In a robot's track gearbox, this gear turns on a fixed 2 mm steel pin between two plates 16 mm apart, and carries the wheel that the motor drives. Distances run from the inner plate. The motor's gear spans 1.9 to 5.9 mm. The carried wheel is acetal, 3 mm wide with a 4.5 mm bore, and must lie within that span. The next wheel to be driven spans 6.3 to 9.3 mm. It has 40 teeth of module 0.5, 20 degrees, shift -0.4, on an axis 13 mm away. Torque reaches 0.031 N m at stall and speed 3,000 rpm, in silicone grease. Make two a year.

A 13 mm centre distance with 40 teeth leaves 12 for this gear. They are shifted out by 0.4 to match the wheel and avoid undercut. The tooth load is 0.031 N m / 3 mm = 10 N.

I turn it from brass, which runs on a steel pin in grease without a separate bush. The reamed bore is 2.03 mm. The length is 15.6 mm, so the gear itself fills the gap between the plates with 0.2 mm of play at each end and needs no spacers.

The first 5.2 mm is a knurled spigot, 4.58 mm across, for a 0.08 mm press in the acetal wheel. The wheel is pushed up against the ends of the teeth, which puts it at 2.4 to 5.4 mm, inside the motor gear's span. The teeth continue to the far end, well past the next wheel, so the hob can run straight out.

The model, in CadQuery:

```python
"""First pinion. z = 0 is the spigot's free end, 0.2 mm from the inner plate; z runs away from that plate."""

import math
import cadquery as cq

LEAD_IN = 0.3
END_PLAY = 0.2
MODULE, PRESSURE_ANGLE, SHIFT, BACKLASH, ROOT_FLARE = 0.5, 20, 0.4, 0.04, 0.06  # pinions are shifted out, wheels in
PINION_TEETH = 12
POST_L = 16
PINION_L, PINION_BORE = POST_L - 2 * END_PLAY, 2.03
FIRST_SPIGOT_L = 5.2
STAGE_BORE = 4.5
STAGE_PRESS = 0.08


def polar(centre, radius, angle):
    return centre[0] + radius * math.cos(math.radians(angle)), centre[1] + radius * math.sin(math.radians(angle))


def tip_diameter(teeth, shift):
    return MODULE * (teeth + 2 + 2 * shift)


def gear_outline(workplane, teeth, shift):
    """Involute teeth, the first one centred on +x."""
    angle = math.radians(PRESSURE_ANGLE)
    pitch, tip = MODULE * teeth / 2, tip_diameter(teeth, shift) / 2
    base, root = pitch * math.cos(angle), tip - 2.25 * MODULE
    thickness = MODULE * (math.pi / 2 + 2 * shift * math.tan(angle)) - BACKLASH
    flank = []
    for k in range(5):
        r = base + (tip - base) * (k / 4) ** 1.5
        roll = math.acos(base / r)
        flank.append((r, math.degrees(thickness / (2 * pitch) + math.tan(angle) - angle - math.tan(roll) + roll)))
    step, foot, land = 360 / teeth, flank[0][1], flank[-1][1]
    heel = foot + math.degrees(ROOT_FLARE / root)
    outline = workplane.moveTo(*polar((0, 0), root, -heel))
    for k in range(teeth):
        turn = k * step
        outline = (
            outline
            .lineTo(*polar((0, 0), base, turn - foot))
            .spline([polar((0, 0), r, turn - half) for r, half in flank[1:]], includeCurrent=True)
            .threePointArc(polar((0, 0), tip, turn), polar((0, 0), tip, turn + land))
            .spline([polar((0, 0), r, turn + half) for r, half in flank[-2::-1]], includeCurrent=True)
            .lineTo(*polar((0, 0), root, turn + heel))
            .threePointArc(polar((0, 0), root, turn + step / 2), polar((0, 0), root, turn + step - heel))
        )
    return outline.close()


spigot = FIRST_SPIGOT_L

teeth = gear_outline(cq.Workplane("XY", origin=(0, 0, spigot)), PINION_TEETH, SHIFT).extrude(PINION_L - spigot)

result = (
    cq.Workplane("XY")
    .circle((STAGE_BORE + STAGE_PRESS) / 2)
    .extrude(spigot)
    .faces("<Z")
    .edges()
    .chamfer(LEAD_IN)
    .union(teeth)
    .faces("<Z")
    .workplane(origin=(0, 0, 0))
    .hole(PINION_BORE)
)
```
